A display cabinet stands on a sideboard, and two of these tie them together at the back.

- The backs are flush. The sideboard's upper rail and the cabinet's lower rail are each 62 high and 22 thick, with a 30 thick top between them.
- Pilots for 3.5 x 20 countersunk screws: two in the middle of each rail, 30 apart. The rows are 92 apart.
- Load: a child pulls forward with 300 N, 650 above the joint. The upper cabinet would tip about its front edge, 380 from the back. Ignore its weight.
- The wall may be as close as 6 behind.
- Fitted on site with a screwdriver.
- 600 a year.

The pull lifts the upper cabinet's back with 300 x 650 / 380 = 513 N, or 257 N for each of the two plates. Each screw then takes about 128 N sideways, which is modest for a 3.5 screw in hardwood.

A flat piece of 3 mm S235 is ample: between the countersinks it sees 257 / (36 x 3) = 2.4 MPa. With its screws sunk flush, it takes only half of the 6 behind the backs.

It measures 50 x 112, which puts every hole 10 from the edges, and its corners are rounded to 4 for the hands that fit it. The four holes lie at the middle of the rails' height, well away from the wood's edges. It is cut by laser, drilled, countersunk and powder coated.

The part in FreeCAD (millimetres):

```python
"""Joining plate."""

import FreeCAD as App
import Part
from FreeCAD import Vector

TOP_T = 30
RAIL_H = 62
IRON, CORNER_R = 3, 4
PAIR = 30
PLATE_W, PLATE_END = 50, 10  # plates on the back
FITTING = (3.5, 20)
SIDES = (-1, 1)
PLATE_PITCH = RAIL_H + TOP_T
PLATE_SCREWS = [(i * PAIR / 2, 0) for i in SIDES]
JOINING_SCREWS = [(x, k * PLATE_PITCH / 2) for x, _ in PLATE_SCREWS for k in SIDES]


def plate(width, height, thick, radius=CORNER_R):
    """An iron plate that lies on the face y = 0."""
    box = Part.makeBox(width, thick, height, Vector(-width / 2, -thick, -height / 2))
    corners = [e for e in box.Edges if abs(e.tangentAt(e.FirstParameter).y) > 0.99]
    return box.makeFillet(radius, corners)


def countersunk_hole(x, z, diameter, head_diameter):
    """A through hole with a 90 degree countersink in the face y = -IRON."""
    start = Vector(x, -IRON, z)
    along = Vector(0, 1, 0)
    r, head_r = diameter / 2, head_diameter / 2
    hole = Part.makeCylinder(r, IRON, start, along)
    return hole.fuse(Part.makeCone(head_r, r, head_r - r, start, along))


tie = plate(PLATE_W, PLATE_PITCH + 2 * PLATE_END, IRON)
for x, z in JOINING_SCREWS:
    tie = tie.cut(countersunk_hole(x, z, FITTING[0] + 0.5, 2 * FITTING[0]))

result = tie.removeSplitter()
Part.show(result)
```
